Carries a robot's wrist and its bending drive. Datum: root face x = 0 on the roll axis; wrist axis along y at x 355.
- Root: flange 154 mm, pilot 80 × 4, M6 at y ±38, z ±60, 6 mm dowel at z −62. Bending up to 250 N m.
- Wrist: 76 mm wide, reaches up to 76 mm behind its axis as it turns ±120°.
- Its reducer seats at y −48: pilot 64, twelve M3 on 71. Opposite, a bearing carrier seats at y 48: pilot 50, four M4 on 61.
- Motor: 60 mm square, axis at x 190, 104 mm long from y −48 toward +y. Its plate has M4 at ±38.5 along x, ±18 along z.
- Two 8 mm stop pins on the +y side, radius 46.5, ±162° from +x.
- A 5 mm gauge key sets the wrist's zero: it goes into a notch in the wrist and one in the top of the +y cheek, at x 355.
- Five leads enter at the root's centre; two go on through panel couplings M12. One is the earth wire, which ends here under an M5 screw; a clip with an M6 screw holds the other four.
- Side covers: nine M4 each.
- Every gram loads the shoulder. IP54. 300 a year.

Low weight and a hollow shape with many seats call for an aluminium sand casting, A356 in T6, cored and then milled.

The motor sets the width. It reaches from y −48 to 56, so the sides stand at ±60 and the covers close over it. Depth is 104 mm, with walls of 7 mm.

At the front an 80 mm fork takes the wrist with 2 mm on each side. Its root lies 110 mm behind the wrist axis, which clears the 76 mm sweep. Each cheek is 8 mm thick at its seat and has a raised rim, which stiffens it and carries the cover.

The root flange is larger than the body, so two swellings lead its load into the top and bottom walls. Tilting sideways about the flange's edge, each far screw gets 250 / (2 × 0.115) = 1.1 kN, little for an M6.

A cast shelf inside holds the cable clip, an earth screw and the couplings.

The part in build123d (millimetres):

```python
"""Forearm. Here x starts at the elbow axis: the root face, x = 0 in the brief, lies at x = 245, and the wrist axis at x = 600."""

import math
from dataclasses import dataclass
from functools import cache
from build123d import *

FOREARM = 600  # from the elbow axis to the wrist axis (J5), along the roll axis
J5_RANGE = 120
OVERRUN = 2  # from the end of a range to its stop
WORLD = Location()
STOCK = 3  # on cast faces that are machined
LEAD_IN = 0.5  # chamfer at every seat
TIGHT, SLIP = -0.02, 0.03  # reamed holes that hold a pin, and that slide over it
ZERO_KEY = 5
PITCH = {3: 0.5, 4: 0.7, 5: 0.8, 6: 1, 8: 1.25, 10: 1.5, 12: 1.75}
TAP_DRILL = {3: 2.5, 4: 3.3, 5: 4.2, 6: 5, 8: 6.8, 10: 8.5, 12: 10.2}
CLEAR = {3: 3.4, 4: 4.5, 5: 5.5, 6: 6.6, 8: 9, 10: 11, 12: 13.5}
DRILL_POINT = 140
ACROSS = {"X": ((1, 0, 0), (0, 1, 0), (0, 0, 1)), "Y": ((0, 1, 0), (1, 0, 0), (0, 0, 1)), "Z": ((0, 0, 1), (1, 0, 0), (0, 1, 0))}


def face(way, level, spot=(0, 0)):
    """A place on the face at that level, with z looking out of it; spot holds the two other coordinates."""
    normal, u, v = map(Vector, ACROSS[way[1]])
    return Location(Plane(normal * level + u * spot[0] + v * spot[1], x_dir=u, z_dir=normal * (1 if way[0] == "+" else -1)))


def polar(radius, angle, centre=(0, 0)):
    return centre[0] + radius * math.cos(math.radians(angle)), centre[1] + radius * math.sin(math.radians(angle))


def ring(pcd, count, start=0, centre=(0, 0)):
    return [polar(pcd / 2, start + 360 * k / count, centre) for k in range(count)]


def grid(us, vs):
    return [(u, v) for u in us for v in vs]


def both(size):
    return -size, size


def spun(profile):
    """A solid of revolution about z from (diameter, z) corners."""
    return Solid.revolve(Face(Wire.make_polygon([(d / 2, 0, z) for d, z in profile])), 360, Axis.Z)


@dataclass
class Feature:
    way: str  # the side that it is cut from
    level: float
    spots: list

    frame = WORLD

    def on(self, frame):
        self.frame = frame
        return self

    def places(self, lift=0):
        return [self.frame * face(self.way, self.level, spot) * Pos(0, 0, lift) for spot in self.spots]


@dataclass
class Holes(Feature):
    """Drilled, tapped or reamed holes, depth below level; sink is a counterbore (diameter, height) above it."""
    d: float
    depth: float
    kind: str = "drill"
    through: bool = True
    sink: tuple = None
    fine: float = None  # pitch, if it isn't the coarse one

    @property
    def pitch(self):
        return self.fine or PITCH[self.d]

    @property
    def drill(self):
        return {"drill": self.d, "tap": self.d - self.fine if self.fine else TAP_DRILL.get(self.d), "ream": round(self.d - 0.2, 1)}[self.kind]

    @property
    def drill_depth(self):
        return self.depth + (0 if self.through else 2.5 * self.pitch if self.kind == "tap" else 1)

    def cutter(self):
        top = [(0, self.sink[1]), self.sink, (self.sink[0], 0), (self.d, 0)] if self.sink else [(0, 0), (self.d, 0)]
        if self.through:
            return spun([*top, (self.d, -self.depth), (0, -self.depth)])
        tip = self.drill_depth + self.drill / 2 / math.tan(math.radians(DRILL_POINT / 2))
        step = [(self.d, -self.depth), (self.drill, -self.depth)] if self.drill != self.d else []
        return spun([*top, *step, (self.drill, -self.drill_depth), (0, -tip)])


def tapped(way, level, spots, size, depth, through=False, sink=None):
    return Holes(way, level, spots, size, depth, "tap", through, sink)


def reamed(way, level, spots, d, depth, through=False):
    return Holes(way, level, spots, d, depth, "ream", through)


@dataclass
class Seat(Feature):
    """A stepped bore, as (diameter, depth) from the mouth inward, with lead-ins; cored is the hole as cast."""
    steps: list
    cored: float = 0

    def bores(self):
        """Diameter, top and bottom of each step, and whether the shoulder above it has room for a lead-in."""
        return [(d, top, depth, above - d > 20 or depth - top > 8) for (above, top), (d, depth) in zip([(math.inf, 0), *self.steps], self.steps)]

    def cutter(self):
        profile = [(0, 0)]
        for d, top, depth, lead_in in self.bores():
            profile += [*([(d + 2 * LEAD_IN, -top), (d, -top - LEAD_IN)] if lead_in else [(d, -top)]), (d, -depth)]
        return spun([*profile, (0, -depth)])


@dataclass
class Flat(Feature):
    """A milled face, round (diameter,) or oblong (length, width, corner); all within height above it is taken away."""
    size: tuple
    height: float = STOCK + 1

    def cutter(self):
        if len(self.size) == 1:
            return Solid.make_cylinder(self.size[0] / 2, self.height)
        outline = Face.make_rect(*self.size[:2])
        return Solid.extrude(outline.fillet_2d(self.size[2], outline.vertices()) if self.size[2:] else outline, (0, 0, self.height))


def zero_notch(way, level, spot, size, height):
    """One of two notches across a joint: at the axis's zero the gauge key goes into both."""
    return Flat(way, level, [spot], (*size, 2), height)


def machine(*features):
    for feature in features:
        cutter = feature.cutter()
        with Locations(*feature.places()):
            add(cutter, mode=Mode.SUBTRACT)


def at_y(y):
    """The sketch plane (x, z) at that y; it looks toward -y."""
    return Plane.XZ.offset(-y)


@dataclass(frozen=True)
class Motor:
    """AC servo motor, its shaft shortened to order. Its flange face is z = 0 and its shaft points up."""
    rating: str
    frame: float
    flange: float
    pilot: tuple  # diameter, height
    pcd: float
    screw: int
    body: float  # across flats
    ends: tuple  # winding, brake and encoder cap, behind the flange face
    cap: float
    shaft: tuple  # diameter, length
    key: float
    end_thread: int
    rotor: tuple  # diameter, length
    sockets: tuple  # power and encoder, behind the flange face
    plug: tuple  # diameter, height
    grams: tuple  # stator, rotor, brake, encoder


MOTOR_60 = Motor("200 W, 0.64 N m, 6000 rpm top, brake 1.3 N m", 60, 7, (50, 3), 70, 4, 60, (50, 78, 104), 52, (11, 28), 4, 4, (30, 28), (40, 91), (13, 12), (650, 250, 320, 80))


@dataclass(frozen=True)
class Wave:
    """Strain wave unit with its own crossed roller bearing. The output face is z = 0; depths run down from it."""
    rating: str
    size: int
    ratio: int
    od: float
    body: float
    proud: float  # the output stands out of the housing
    flange: tuple
    end: float
    output: tuple  # diameter, thickness, bore
    case_bolts: tuple  # circle, count, thread, first angle
    output_bolts: tuple  # circle, count, thread, first angle
    grams: tuple  # housing, output, input


WAVE_J5 = Wave("short unit size 17, 100 to 1, 24 N m, crossed roller bearing for 124 N m", 17, 100, 79, 64, 7, (16, 22), 22, (54, 10, 8.4), (71, 12, 3, 0), (36, 8, 4, 22.5), (330, 190, 70))
BELT_PITCH = 3  # HTD 3M
MOTOR_PULLEY = 30
J5_BELT = (140, 9)
J5_CENTRES = (J5_BELT[0] - MOTOR_PULLEY) * BELT_PITCH / 2
STOP_PIN = (8, 18)


@dataclass(frozen=True)
class Coupling:
    """Keyed circular panel coupling. Its socket seats behind the panel, on z = 0; a nut holds it, and the plug's ring screws on the same thread."""
    rating: str
    thread: int  # of 1 mm pitch
    d: float  # also across the nut's flats
    back: float
    length: float  # to the end of the plug
    grams: tuple  # socket, nut, plug

    @property
    def hole(self):
        return self.thread + 0.5


SMALL_COUPLING = Coupling("250 V, 6 A on six poles, screened, coded for power or signals", 12, 15, 16, 42, (9, 2, 14))
PANEL = 3
ROOT_X, ROOT_D, ROOT_T, ROOT_PILOT = 245, 154, 10, 80
ROOT_SPOTS, ROOT_DOWEL = grid(both(38), both(60)), [(0, -62)]
ROOT_TAB = (16, 7)  # under the root flange: width, height
ROOT_EDGE = 1.5  # cast chamfer on its front rim, deeper than the seats of the screws
FORE_H, FORE_SIDE, FORE_WALL = 104, 60, 7
FORK_ROOT, FORK_GAP, CHEEK = 490, 80, 48
HUMP = (38, 38, 275, 85)  # axis height, radius, start and length of its nose
J5_MOTOR_X = FOREARM - J5_CENTRES
J5_PLATE = (88, 76, 4)
J5_PLATE_SPOTS = grid(both(38.5), both(18))
COVER_SPOTS = [*grid((280, 372, 496, 576), both(46.5)), (FOREARM + 46.5, 0)]
J5_AT = (FOREARM, 0)
SEAT_PILOT = 50
SEAT_FLANGE = (72, 5)
SEAT_PCD = 61
J5_STOP_RADIUS, J5_LUG_ANGLE = 46.5, 35  # two pins in the far cheek meet the radial faces of a lug on the wrist
J5_STOP_ANGLE = J5_RANGE + OVERRUN + J5_LUG_ANGLE + math.degrees(math.asin(STOP_PIN[0] / 2 / J5_STOP_RADIUS))
SHELF = (260, 360, -21, -10, 9)  # for the harness clip, the earth screw and the wrist's couplings: x, x, y, y, lower edge
FORE_ROOT = Flat("-X", ROOT_X, [(0, 0)], (ROOT_D + 2 * ROOT_TAB[1] + 8,), 7)
FORE_PILOT = Seat("-X", ROOT_X, [(0, 0)], [(ROOT_PILOT, 6)], ROOT_PILOT - 2 * STOCK)
FORE_ROOT_HOLES = Holes("-X", ROOT_X, ROOT_SPOTS, CLEAR[6], ROOT_T + 1)
FORE_DOWEL = reamed("-X", ROOT_X, ROOT_DOWEL, 6 + SLIP, 9)
FORE_SIDES = [Flat(way, side * FORE_SIDE, [(ROOT_X + ROOT_T + 1 + 210, 0)], (420, 124), 20) for way, side in (("-Y", -1), ("+Y", 1))]
FORE_HEAD_SEATS = [Flat(way, side * 32.5, grid([ROOT_X + ROOT_T + 5], both(61)), (10, 17, 3), 28) for way, side in (("-Y", -1), ("+Y", 1))]
FORE_COVER_HOLES = [tapped(way, side * FORE_SIDE, COVER_SPOTS, 4, 9) for way, side in (("-Y", -1), ("+Y", 1))]
FORE_J5_FACE = Flat("-Y", -CHEEK, [J5_AT], (WAVE_J5.od + 2,))
FORE_J5_SEAT = Seat("-Y", -CHEEK, [J5_AT], [(WAVE_J5.body, CHEEK - FORK_GAP / 2)], WAVE_J5.body - 2 * STOCK)
FORE_J5_HOLES = tapped("-Y", -CHEEK, ring(*WAVE_J5.case_bolts[:2], centre=J5_AT), 3, CHEEK - FORK_GAP / 2, True)
FORE_PLATE_FACE = Flat("-Y", -CHEEK, [(J5_MOTOR_X, 0)], (J5_PLATE[0] + 6, J5_PLATE[1] + 3, 5))
FORE_PLATE_HOLES = tapped("-Y", -CHEEK, [(J5_MOTOR_X + x, z) for x, z in J5_PLATE_SPOTS], 4, CHEEK - FORK_GAP / 2, True)
FORE_FAR_FACE = Flat("+Y", CHEEK, [J5_AT], (SEAT_FLANGE[0] + 3,))
FORE_FAR_SEAT = Seat("+Y", CHEEK, [J5_AT], [(SEAT_PILOT, CHEEK - FORK_GAP / 2)], SEAT_PILOT - 2 * STOCK)
FORE_FAR_HOLES = tapped("+Y", CHEEK, ring(SEAT_PCD, 4, 45, J5_AT), 4, CHEEK - FORK_GAP / 2, True)
FORE_STOP_HOLES = reamed("+Y", CHEEK + 2, [polar(J5_STOP_RADIUS, angle, J5_AT) for angle in both(J5_STOP_ANGLE)], STOP_PIN[0] + TIGHT, CHEEK + 2 - FORK_GAP / 2, True)
FORE_SHELF = Flat("+Y", SHELF[3], [(320, 20)], (96, 40, 10), 3)
FORE_CLIP_HOLE = tapped("+Y", SHELF[3], [(351, 16)], 6, SHELF[3] - SHELF[2], True)
FORE_EARTH = tapped("+Y", SHELF[3], [(328, 22)], 5, SHELF[3] - SHELF[2], True)
FORE_COUPLING_HOLES = Holes("-Y", SHELF[3] - PANEL, grid((283, 305), [27]), SMALL_COUPLING.hole, PANEL, sink=(SMALL_COUPLING.d + 3, SHELF[3] - SHELF[2] - PANEL))
FORE_ZERO = zero_notch("+Z", FORE_H / 2 - 2.5, (FOREARM, FORK_GAP / 2 + 2), (ZERO_KEY, 12), 4)


def cheek_outline(back, inset=0, corner=0):
    """The forearm from the side: straight edges, and a round end about J5."""
    r = FORE_H / 2 - inset
    with BuildSketch() as outline:
        with BuildLine():
            Polyline((FOREARM, r), (back, r), (back, -r), (FOREARM, -r))
            ThreePointArc((FOREARM, -r), (FOREARM + r, 0), (FOREARM, r))
        make_face()
        if corner:
            fillet(outline.vertices().group_by(Axis.X)[0], corner)
    return outline.sketch


def humps(inset=0, back=ROOT_X + 4):
    """The swellings that carry the root flange into the top and bottom walls."""
    height, r, start, nose = HUMP
    with BuildPart() as hump:
        with BuildSketch():
            with Locations((start, 0)):
                Ellipse(nose - inset, r - inset)
                Rectangle(2 * nose, 2 * r, align=Align.MIN, mode=Mode.INTERSECT)
                Rectangle(start - back, r - inset, align=(Align.MAX, Align.MIN))
        revolve(axis=Axis.X)
    return [Pos(0, 0, z) * hump.part for z in both(height)]


@cache
def forearm_outside():
    side, swellings = at_y(0) * cheek_outline(ROOT_X + 4), humps()
    with BuildPart() as flange:
        Cylinder(ROOT_D / 2, ROOT_T + STOCK + 1, align=(Align.CENTER, Align.CENTER, Align.MIN))
        chamfer(flange.edges().sort_by(Axis.Z)[-1], ROOT_EDGE)
    with BuildPart() as forearm:
        extrude(side, amount=FORE_SIDE + STOCK, both=True)
        with BuildSketch():  # the fork
            with Locations((FORK_ROOT, 0)):
                RectangleRounded(200, FORK_GAP, 7, align=(Align.MIN, Align.CENTER))
        extrude(amount=FORE_H / 2 + 1, both=True, taper=-1, mode=Mode.SUBTRACT)
        with BuildSketch(at_y(0)):  # its root is bevelled
            for z in both(FORE_H / 2):
                with Locations((FORK_ROOT + 1, z)):
                    Rectangle(7, 7, rotation=45)
        extrude(amount=FORK_GAP / 2 - 6, both=True, mode=Mode.SUBTRACT)
        add(swellings)
        with Locations(face("+X", ROOT_X - STOCK)):
            add(flange.part)
        with BuildSketch(Plane.YZ.offset(ROOT_X - STOCK)):
            with Locations((0, -ROOT_D / 2)):
                Trapezoid(ROOT_TAB[0] + 2, 2 * ROOT_TAB[1], 85, rotation=180)
        extrude(amount=ROOT_T + STOCK + 1)
    return forearm.part


@cache
def forearm_room():
    start = ROOT_X + ROOT_T + 9
    pocket, hollows = cheek_outline(start, FORE_WALL, 8), humps(FORE_WALL, start + 1)
    deep, reach = FORE_H - 2 * FORE_WALL, FORE_SIDE + STOCK + 2
    with BuildPart() as room:
        extrude(at_y(0) * pocket, amount=reach, both=True)
        with Locations((FORK_ROOT - FORE_WALL - 1, 0, 0)):  # cheeks and fork root
            Box(200, 2 * (CHEEK + 2), FORE_H, align=(Align.MIN, Align.CENTER, Align.CENTER), mode=Mode.SUBTRACT)
        with BuildSketch(at_y(-FORK_GAP / 2)):  # wall for the J5 motor
            with Locations((J5_MOTOR_X, 0)):
                Rectangle(J5_PLATE[0] + 12, deep + 2)
                RectangleRounded(MOTOR_60.frame + 7, MOTOR_60.frame + 4, 4, mode=Mode.SUBTRACT)
        extrude(amount=CHEEK + 2 - FORK_GAP / 2, mode=Mode.SUBTRACT)
        for holes in FORE_COVER_HOLES:
            with Locations(*holes.places()):
                Cylinder(5.3, 30, mode=Mode.SUBTRACT)
        add(hollows)
        with Locations((SHELF[0], SHELF[2], SHELF[4])):
            Box(SHELF[1] - SHELF[0], SHELF[3] + 2 - SHELF[2], ROOT_D / 2, align=Align.MIN, mode=Mode.SUBTRACT)
        for seat in (FORE_J5_SEAT, FORE_FAR_SEAT):
            with Locations(*seat.places(-4)):
                Cylinder(seat.cored / 2, 16)
        with Locations(*FORE_PILOT.places(-10)):
            Cylinder(FORE_PILOT.cored / 2, 30)
    return room.part


with BuildPart() as forearm:
    add(forearm_outside())
    add(forearm_room(), mode=Mode.SUBTRACT)
    machine(FORE_ROOT, FORE_PILOT, FORE_ROOT_HOLES, FORE_DOWEL, *FORE_SIDES, *FORE_HEAD_SEATS, *FORE_COVER_HOLES)
    machine(FORE_J5_FACE, FORE_J5_SEAT, FORE_J5_HOLES, FORE_PLATE_FACE, FORE_PLATE_HOLES, FORE_FAR_FACE, FORE_FAR_SEAT, FORE_FAR_HOLES, FORE_STOP_HOLES)
    machine(FORE_SHELF, FORE_CLIP_HOLE, FORE_EARTH, FORE_COUPLING_HOLES, FORE_ZERO)

result = forearm.part
```
